- When a key frees a cabinet door's lever, this part swings it out by 40 degrees so that a hand can grab it.
- It works round the lever's 4 mm hinge pin, between two fork tines 7.8 mm apart.
- Behind the pin's axis, at 4.9 mm, lies the shaft's flat flange, 8.7 mm in radius. In front, the lever leaves 4.9 mm of room.
- The lever can be pushed by a web that lies 9 to 12 mm from the pin's axis, 4.4 mm in front of it.
- The lever's weight needs about 25 N mm. Give at least twice that at full lift, but stay under 150 N mm shut, so that closing is light.
- 50,000 openings, indoors, greased once. 50,000 pieces a year.

A torsion spring fits round the pin and needs no fixing: one leg rests on the flange, the other pushes the web. The legs are 8 and 12 mm long to reach them.

I make it from 1.1 mm stainless spring wire, with 5.5 turns at a mean diameter of 8.2 mm when the lever is shut. That gives about 1.64 N mm per degree. Wound 80 degrees with the lever shut, it gives 131 N mm; at full lift 40 degrees remain, or 66 N mm.

The coil is 7.4 mm long between tines 7.8 mm apart, and 9.3 mm over the wire in 9.8 mm of room. Its 7.1 mm bore stays loose on the pin.

These are the sizes with the lever shut, where the legs lie parallel. Made to that shape the spring would give no torque there instead of 131 N mm, and the lever would stay in. So I coil it with its legs 80 degrees apart, and the program draws this free shape: the same wire makes 5.28 turns at a mean diameter of 8.5 mm, 9.6 mm over the wire, which still fits the room. The coil's length stays 7.4 mm, so its turns don't bind when they are wound.

The price of this small space is stress. Shut, the wire sees 32 x 131 / (3.14 x 1.1³) = 1,000 MPa, and some 10% more inside the coil, so its life has to be tested.

The part in CadQuery (millimetres):

```python
"""Lift spring, drawn in its free shape, to which it is coiled.

The origin is the coil's centre. Z runs along the pin, and +X points back to the flange.
"""

import cadquery as cq

SPRING_WIRE, SHAFT_LEG, LEVER_LEG = 1.1, 8, 12
SHUT_R, SHUT_PITCH, SHUT_TURNS = 4.1, 1.15, 5.5  # with the lever shut and the legs parallel
SPRING_WIND = 80  # degrees that it is wound with the lever shut
SPRING_TURNS = SHUT_TURNS - SPRING_WIND / 360
SPRING_R = SHUT_R * SHUT_TURNS / SPRING_TURNS  # the same wire in fewer turns
SPRING_PITCH = SHUT_PITCH * SHUT_TURNS / SPRING_TURNS  # over the same length
SPRING_END = SPRING_PITCH * SPRING_TURNS / 2

coil = cq.Wire.makeHelix(SPRING_PITCH, 2 * SPRING_END, SPRING_R, center=cq.Vector(0, 0, -SPRING_END))
leg = cq.Edge.makeLine(
    cq.Vector(SPRING_R, -SHAFT_LEG, -SPRING_END), cq.Vector(SPRING_R, 0, -SPRING_END)
)
lever_leg = cq.Edge.makeLine(
    cq.Vector(-SPRING_R, 0, SPRING_END), cq.Vector(-SPRING_R, -LEVER_LEG, SPRING_END)
).rotate(cq.Vector(0, 0, 0), cq.Vector(0, 0, 1), -SPRING_WIND)
path = cq.Wire.assembleEdges([leg, *coil.Edges(), lever_leg])

spring = (
    cq.Workplane("ZX", origin=(SPRING_R, -SHAFT_LEG, -SPRING_END))
    .circle(SPRING_WIRE / 2)
    .sweep(path, isFrenet=True, transition="transformed")
)

result = spring
```
